- Main member of a drone's starboard wheel leg, running from a steel plate under the belly to the axle's boss.
- Datum: where the strut's axis meets the plate's underside. The plate falls 7 degrees towards the rear and has a 4.5 mm hole at this point.
- Boss: 12 mm in diameter, lying level across the aircraft. Its joint with the strut is centred 78 mm outboard, 35 mm aft and 242 mm down.
- A 9 mm rear strut joins this one 20 mm along it from the boss's centre. A 6 mm brace joins it 83 mm from the datum.
- Load: a touchdown puts 525 N on the wheel. This strut's share is 36 N m of bending at the plate.
- The leg is welded, then hardened as one to yield at 900 MPa, and plated.
- Wet grass and stones.
- 200 a year.

Bending at the plate decides the section. A tube 10 mm across with a 1.5 mm wall has a modulus of 74.6 mm³, so 36 N m gives 480 MPa, a little over half of yield. An 8 mm tube with the same wall would reach 845 MPa and leave almost nothing for a hard landing.

I choose 42CrMo4 because it hardens after welding, which restores the strength beside the welds.

The strut is sawn from stock. Its top is cut at the plate's slope, 23 degrees off square, so the full ring of the tube meets the plate. The lower end is saddled in a jig to the 12 mm boss, which the strut meets at 72 degrees. Both joints then close without wide gaps to fill.

The 7 mm bore stays open at the top, over the hole in the plate. Gas and plating liquid can leave there. The rear strut and the brace are saddled to this tube, so it needs no notches of its own. It does need a hole for the brace, which runs across to the rear strut. Without one the brace's 3 mm bore is welded shut at both ends, so trapped gas can blow through the closing weld and builds up pressure in the furnace. Before welding, a 3 mm hole is therefore drilled through this strut's near wall on the brace's axis, 83 mm from the datum. It faces aft, close to the neutral axis of the outboard bending, and takes only about 1% off the tube's modulus there. I ask the rear strut's designer for the same 3 mm hole at the brace's other end, 73 mm down that strut's axis from the plate, so that the brace vents and drains through both.

The part in build123d (millimetres):

```python
"""Starboard front strut. The finished part has the datum as its origin, x down the strut to the boss, and z inboard.
The numbers below are in aircraft axes: x to port, y aft from the propeller's rear face, z up from the thrust line.
Only STRUT_YS are measured along the sloping plate, aft from its origin at GEAR_Y."""

from build123d import *

PORT, STARBOARD = SIDES = (1, -1)
AXLE_Y = 263
AXLE_Z = -336
GEAR_Y = 290
GEAR_Z = -98
GEAR_TILT = 7
LEG_PLATE_T = 4
STRUT_X, STRUT_YS, FRONT_STRUT_D, REAR_STRUT_D, BRACE_D, STRUT_WALL = 92, (-62, 48), 10, 9, 6, 1.5
FOOT_X, FORK_UP, BRACE_Z = 170, 20, -173
BOSS_D = 12


def aim(point, z_dir, x_dir=None):
    """A place with its z along z_dir, and its x as near to x_dir as it can be."""
    z_dir = Vector(z_dir).normalized()
    if x_dir is not None:
        x_dir = Vector(x_dir) - z_dir * z_dir.dot(Vector(x_dir))
    return Location(Plane(origin=point, x_dir=x_dir, z_dir=z_dir))


def spot(place, x=0, y=0, z=0):
    return (place * Pos(x, y, z)).position


def heading(place, x=0, y=0, z=0):
    return (spot(place, x, y, z) - place.position).normalized()


def bar(start, end, d):
    way = Vector(end) - Vector(start)
    return Solid.make_cylinder(d / 2, way.length, Plane(start, z_dir=way))


GEAR = Pos(0, GEAR_Y, GEAR_Z) * Rot(-GEAR_TILT, 0, 0)


def leg_points(side):
    """The struts' tops, the foot, the fork, and the ends of the brace."""
    front, rear = (spot(GEAR, side * STRUT_X, y, -LEG_PLATE_T) for y in STRUT_YS)
    foot = Vector(side * FOOT_X, AXLE_Y, AXLE_Z)
    fork = foot + (front - foot).normalized() * FORK_UP
    brace = [a + (b - a) * ((BRACE_Z - a.Z) / (b.Z - a.Z)) for a, b in ((front, foot), (rear, fork))]
    return front, rear, foot, fork, *brace


def leg_tube(side, name):
    """A tube's place (x along it, its saddles facing up), diameter and ends, and the lines and diameters of what it saddles on."""
    front, rear, foot, fork, brace_front, brace_rear = leg_points(side)
    start, end, d, short, saddles = {
        "front": (front, foot, FRONT_STRUT_D, 2, [(foot, Vector(-side, 0, 0), BOSS_D)]),
        "rear": (rear, fork, REAR_STRUT_D, 1, [(fork, front - foot, FRONT_STRUT_D)]),
        "brace": (brace_front, brace_rear, BRACE_D, 3, [(brace_front, foot - front, FRONT_STRUT_D), (brace_rear, fork - rear, REAR_STRUT_D)]),
    }[name]
    along = (end - start).normalized()
    across = saddles[0][1] - along * saddles[0][1].dot(along)
    place = aim(start, across, along)
    back = place.inverse()
    ends = (short if name == "brace" else 0, (end - start).length - short)
    return place, d, ends, [(spot(back, *point), heading(back, *way), size) for point, way, size in saddles]


def strut_mitre(side, name):
    """The leg plate's downward normal, as the strut sees it."""
    return heading(leg_tube(side, name)[0].inverse() * GEAR, z=-1)


side = STARBOARD
name = "front"

place, d, (start, end), saddles = leg_tube(side, name)
mitred = name != "brace"
with BuildPart() as piece:
    with BuildSketch(Plane.YZ.offset(start - 10 * mitred)):
        Circle(d / 2)
        Circle(d / 2 - STRUT_WALL, mode=Mode.SUBTRACT)
    extrude(amount=end - start + 10 * mitred)
    if mitred:
        split(bisect_by=Plane((0, 0, 0), z_dir=strut_mitre(side, name)))
    add([bar(point - way * 40, point + way * 40, size) for point, way, size in saddles], mode=Mode.SUBTRACT)
    # The brace's bore vents and drains through the near wall
    brace_front, brace_rear = (spot(place.inverse(), *point) for point in leg_points(side)[-2:])
    add(bar(brace_front, brace_front + (brace_rear - brace_front).normalized() * d, BRACE_D - 2 * STRUT_WALL), mode=Mode.SUBTRACT)

result = piece.part
```
